- Lower plate of a welded box beam that spans a portal and carries a motor and a pick-up head; also the abutment for two roller levers below.
- The portal's sides are 1,500 mm apart inside; the beam is 220 mm deep, front to back.
- Datum: mid-span and the front edge.
- End plates 25.4 mm thick stand on it, flush with both ends; a 4.8 mm back plate stands along the rear edge.
- Spring pegs: M8, thread 8 mm long, 726.4 mm either side of the middle, 104 mm from the front.
- Rubber stops: M8 stud 7.5 mm long, same sides, 48 mm from the front.
- Each spring pushes up with at most 300 N.
- Yearly need: 40.

The pegs and stops decide this plate. They sit 23.6 mm from its ends, under the inner edge of the beam's end plates, so no nut can go on from above. The threads have to be in the plate itself, and 9.5 mm of S235 takes both the 8 mm peg and the 7.5 mm stud before they meet the end plate.

The same position helps with the load: most of the 300 N from each spring passes straight into the end plate and hardly bends the floor. Bending across the span asks very little of a flange 220 mm wide.

So the piece stays a plain 1,500 × 220 mm rectangle, laser-cut, with four M8 holes drilled and tapped through in a jig. Its square edges meet the end and back plates for welding. The end plates are welded inside the box only, since a bead on the flush ends would foul the portal's sides. The tapped holes come out in that same corner, 2.2 mm of each clear of the end plate, so the fillets stop 10 mm short of each hole and leave its thread clean.

The part in CadQuery (millimetres):

```python
"""Beam floor. x = 0 is mid-span, the front edge lies at y = 1352, and the underside is z = 0."""

import cadquery as cq


def grid(xs, ys):
    return [(x, y) for x in xs for y in ys]


def pair(pitch, middle=0):
    return (middle - pitch / 2, middle + pitch / 2)


T10 = 9.53
ARM_GAP = 3.6
PORTAL_W = 1500
BEAM_Y = (1352, 1572)
LEVER = (40, 60)
LEVER_IN = PORTAL_W / 2 - ARM_GAP - LEVER[0]
LEVER_X = LEVER_IN + LEVER[0] / 2
SPRING_Y = 1456
NIP_STOP_Y = 1400
SPRING_X = LEVER_X

result = (
    cq.Workplane("XY")
    .moveTo(0, sum(BEAM_Y) / 2)
    .rect(PORTAL_W, BEAM_Y[1] - BEAM_Y[0])
    .extrude(T10)
    .pushPoints(grid(pair(2 * SPRING_X), (SPRING_Y, NIP_STOP_Y)))
    .circle(8 / 2)
    .cutBlind(T10)
)
```
